- Carries one motor of a quadcopter and must come out sideways for repair.
- Datum: motor axis, x outward along the arm, y across.
- Motor on top: 22 mm base, four M3 on a 16 mm circle at 45° to the arm, shaft end in the middle. The screw heads must not hang below.
- Root: clamped between plates 6 mm apart, whose edges lie at x −96. M3 screws at (−101.1, 0) and (−106.8, −13).
- Another M3 screw at (−112.1, −2.6) stays put while the arm slides outward.
- A stop block, flat from y 7.4 to 9.4, meets the root's end at x −117.5.
- A push-on bumper needs an inward-facing wall at x 15, y −4.0 to −2.5, to latch behind from below.
- Thrust 16 N up, tip rise under 1 mm with the plates' give. Knocks of 150 N on the tip must leave no bend.
- 1,000 a year.

Stiffness decides the material: 7075-T6 sheet, 6 thick to fill the clamp, routed and anodised.

The solid shank grows from 8 wide at the pad to about 12.6 at the clamp, as the moment does. There, 16 N gives 16 × 96 / 75.6 = 20 MPa, and 150 N on the tip, 17.5 farther out, gives 225 MPa, against a yield above 450. The arm itself rises about 0.35 at the motor and 0.45 at the tip, which leaves the rest of the 1 mm to the plates.

Under the motor a recess leaves a 2.5 floor. It sinks the screw heads, saves mass and suits M3 × 6 screws. A thin rib stays round the shaft's hole.

The root splits into two legs with an open notch between them, so the standing screw doesn't hold the arm captive. A window through the pad gives the bumper its latching wall and lets a small blade in to free it once the motor is off. Both top edges are bevelled at mid-length.

CAD program (CadQuery, mm):

```python
"""Arm CCW."""

import math
import cadquery as cq

MOTOR_X, MOTOR_Y = 105, 82.5
ARM_ANGLE = math.atan2(MOTOR_Y, MOTOR_X)
ARM_T = 6
M3_CLEAR = 3.2
CORNER_R = 1.2
EDGE_BREAK = 0.3
MOTOR_PCD, MOTOR_HOLE_D, SHAFT_RELIEF_D = 16, 3.1, 6  # 2207 and 2306 motors: four M3 on a 16 circle
POST_X, POST_Y = 13, 26.75
EAR_SCREW = (25.5, 20)
NECK, SHOULDER = (-15, 4), (-96, 6.4)
PAD_SIDE = [(*NECK, 10), (-5.5, 11.5, 2), (-0.5, 7.5, 4)]
PAD_TIP = [(7.4, -10.7, 3), (17.5, 2.7, 2), (17.5, 7.3, 1.8), (10.7, 7.3, 2), (5.8, 10.1, 2.5)]
LATCH_U = 15  # the far wall of the pad's window, behind which the bumper latches
PAD_WINDOW = [(5.9, 0), (10.6, -3.5), (LATCH_U, 2.1), (LATCH_U, 5.2), (12.9, 5.2)]
PAD_RECESS = [(-12.6, -4.6, 2), (-5.5, -10.2, 2), (-0.6, -6.5, 4), (7.1, -9.5, 3), (10.9, -4.7), (5.5, -0.9, 2), (0, -0.9, 0), (0, 0.9, 0), (5.5, 0.9, 2), (11.5, 5.3),
              (5.8, 9.2, 2.5), (-0.6, 6.4, 4), (-5.5, 10.2, 2), (-12.6, 4.6, 2)]  # sinks the heads of the motor screws, M3 x 6
PAD_FLOOR, PAD_RIB = 2.5, 0.9  # the rib runs round the shaft's relief and the window
BEVEL_U, BEVEL_DEPTH, BEVEL_ANGLE = (-74, -53, -46), 2.2, 30  # at the angle of a stock cutter
ARM_CHAMFER = 0.6
ROOT_BACK = [(18.5, 27.4, 3), (15.6, 30, 2), (11.4, 30, 2), (9.4, 26.8, 2), (11.4, 23.6, 2), (21, 19.8, 3), (21, 11.4, 4)]  # in frame x, y
HEEL_U = -117.5
HEEL_V = (-9.7, -5.2)


def outline(corners, radius=CORNER_R):
    """A closed wire through the corners, each rounded by its own radius or the common one."""
    points = [cq.Vector(*c[:2]) for c in corners]
    path = cq.Workplane("XY")
    for i, (corner, p) in enumerate(zip(corners, points)):
        r = corner[2] if corner[2:] else radius
        back = (points[i - 1] - p).normalized()
        ahead = (points[(i + 1) % len(points)] - p).normalized()
        half = back.getAngle(ahead) / 2
        start = p + back * (r / math.tan(half))
        path = path.lineTo(start.x, start.y) if i else path.moveTo(start.x, start.y)
        if r:
            middle = p + (back + ahead).normalized() * (r / math.sin(half) - r)
            end = p + ahead * (r / math.tan(half))
            path = path.threePointArc((middle.x, middle.y), (end.x, end.y))
    return path.close()


def flipped(corners):
    return [(x, -y, *r) for x, y, *r in corners]


def four(x, y):
    return [(sx * x, sy * y) for sy in (-1, 1) for sx in (-1, 1)]


def on_arm(x, y, *r):
    """A point of the frame's rear right quarter in the arm's own u, v."""
    dx, dy = x - MOTOR_X, y - MOTOR_Y
    c, s = math.cos(ARM_ANGLE), math.sin(ARM_ANGLE)
    return (dx * c + dy * s, dy * c - dx * s, *r)


MOTOR_HOLE_AT = MOTOR_PCD / 2 / math.sqrt(2)
ARM_HOLES = {
    MOTOR_HOLE_D: four(MOTOR_HOLE_AT, MOTOR_HOLE_AT),
    M3_CLEAR: [on_arm(*EAR_SCREW), on_arm(POST_X, POST_Y)],
    SHAFT_RELIEF_D: [(0, 0)],
}


def arm_outline():
    """The root clears the stack screw, so an arm slides out once its own two screws are out and their neighbours are eased."""
    side = [(*SHOULDER, 12)] + PAD_SIDE
    root = [on_arm(*corner) for corner in ROOT_BACK] + [(HEEL_U, v) for v in HEEL_V[::-1]]
    return outline(flipped(side) + PAD_TIP + side[::-1] + root)


def bevel_line(side):
    """Where the bevel meets the arm's top face: it runs in from the edge and out again."""
    edge = lambda u: NECK[1] + (SHOULDER[1] - NECK[1]) * (u - NECK[0]) / (SHOULDER[0] - NECK[0])
    width = BEVEL_DEPTH * math.tan(math.radians(BEVEL_ANGLE))
    start, deepest, end = (cq.Vector(u, edge(u) - inset) for u, inset in zip(BEVEL_U, (0, width, 0)))
    return [(p.x, side * p.y) for p in (start + (start - deepest) * 0.25, deepest, end + (end - deepest) * 0.25)]


def pad_recess():
    depth = ARM_T - PAD_FLOOR
    rib_r = SHAFT_RELIEF_D / 2 + PAD_RIB
    return (
        outline(PAD_RECESS)
        .extrude(depth)
        .cut(cq.Workplane("XY").circle(rib_r).extrude(depth))
        .edges("|Z")
        .filter(lambda e: abs(math.hypot(e.Center().x, e.Center().y) - rib_r) < 0.01)
        .fillet(CORNER_R)
    )


def make_arm_cw():
    arm = (
        arm_outline()
        .extrude(ARM_T)
        .faces(">Z").edges().chamfer(ARM_CHAMFER)
        .faces("<Z").edges().chamfer(EDGE_BREAK)
        .cut(pad_recess())
        .cut(outline(PAD_WINDOW).extrude(ARM_T))
    )
    for d, places in ARM_HOLES.items():
        arm = arm.cut(cq.Workplane("XY").pushPoints(places).circle(d / 2).extrude(ARM_T))
    for side in (-1, 1):
        line = bevel_line(side)
        bevel = (
            cq.Workplane("XY", origin=(0, 0, ARM_T))
            .polyline(line + [(u, v + side * ARM_T) for u, v in (line[-1], line[0])])
            .close()
            .extrude(-(BEVEL_DEPTH + 0.5), taper=BEVEL_ANGLE)
        )
        arm = arm.cut(bevel)
    return arm


result = make_arm_cw().mirror("XZ")
```
